A laboratory chiller is filled with water or glycol through a plastic neck in its top, and this cap closes the neck against dripping water and evaporation. The neck's collar is 51 mm across and stands 3 mm above the cover; from the collar's top face, its bore has a 1.5 mm lead-in, then measures 41 mm and narrows by only 0.4 over the next 21 mm. Users pull the cap off with the fingers of one hand, at 20 to 50 N, often with wet gloves, the liquid is between -10 and 70 °C, the top is wiped with ethanol, and 2,000 caps are made a year.

A push-in cap of soft TPE needs no thread and no separate seal. Its plug reaches 11 mm into the bore and carries a bead 41.9 mm across, which the bore squeezes by about 0.5 mm all round. Above the bead the plug is slightly smaller than the bore, so only the bead rubs. The pull-off force depends on friction and is to be tested. The squeeze strains the plug by 2.4%. In TPE of 80 Shore A, with a modulus of about 9 MPa, some 10 mm of the 4 mm wall gives way with the bead and presses on the bore with 2π × 0.024 × 9 × 4 × 10 = 54 N, so at a friction of 0.5 the cap comes off at about 27 N; any friction from 0.37 to 0.92 keeps it between 20 and 50 N. A 2 mm wall with a 41.4 mm bead, in TPE of 70 Shore A (about 5.5 MPa), would fall far short: its strain is 1.2%, and the same sum gives 4 N.

A ring 51 mm across rests on the collar and stops the cap. Above it the rim widens to 55 mm, so it overhangs the collar by 2 mm, with 6 mm of finger room over the cover.

The cap is injection moulded. The plug's inside and the space between plug and outer ring are cored out, which leaves a 3 mm roof and a plug wall of about 4 mm. So thick a wall may leave a shallow sink ring in the top, which doesn't touch the seal. The bead is an undercut of 0.65 mm on the radius, 3%. It lies on the plug's outside, so the core inside the plug is drawn first; the soft plug can then give inwards, and strips out of the steel around it without slides.

The part in FreeCAD (millimetres):

```python
"""Fill cap."""

import FreeCAD as App
import Part
from FreeCAD import Vector

COLLAR_D = 51
NECK_BORE = 41
CAP_D = 55
CAP_H = 8


def turned(outline):
    """A round piece from its half section, (radius, z)."""
    points = [Vector(x, 0, z) for x, z in outline]
    face = Part.Face(Part.makePolygon(points + points[:1]))
    return face.revolve(Vector(0, 0, 0), Vector(0, 0, 1), 360)


CAP_STEP, CAP_PLUG, CAP_BEAD = 3, 11, 0.45

r, step, roof = NECK_BORE / 2, CAP_STEP, CAP_H - 3
skirt = [(CAP_D / 2, CAP_H), (CAP_D / 2, step), (COLLAR_D / 2, step), (COLLAR_D / 2, 0.4), (COLLAR_D / 2 - 0.4, 0), (COLLAR_D / 2 - 1.4, 0), (COLLAR_D / 2 - 1.5, roof)]
plug = [(r, roof), (r - 0.2, -5), (r + CAP_BEAD, -6), (r + CAP_BEAD, -7.5), (r - 1, -CAP_PLUG), (r - 3.9, -CAP_PLUG), (r - 4.1, roof)]  # with its sealing bead, which the thick wall presses on the bore
cap = turned([(0, CAP_H), *skirt, *plug, (0, roof)])
rim = [e for e in cap.Edges if isinstance(e.Curve, Part.Circle) and abs(e.CenterOfMass.z - CAP_H) < 0.01]
cap = cap.makeFillet(1.2, rim)

result = cap
Part.show(result)
```
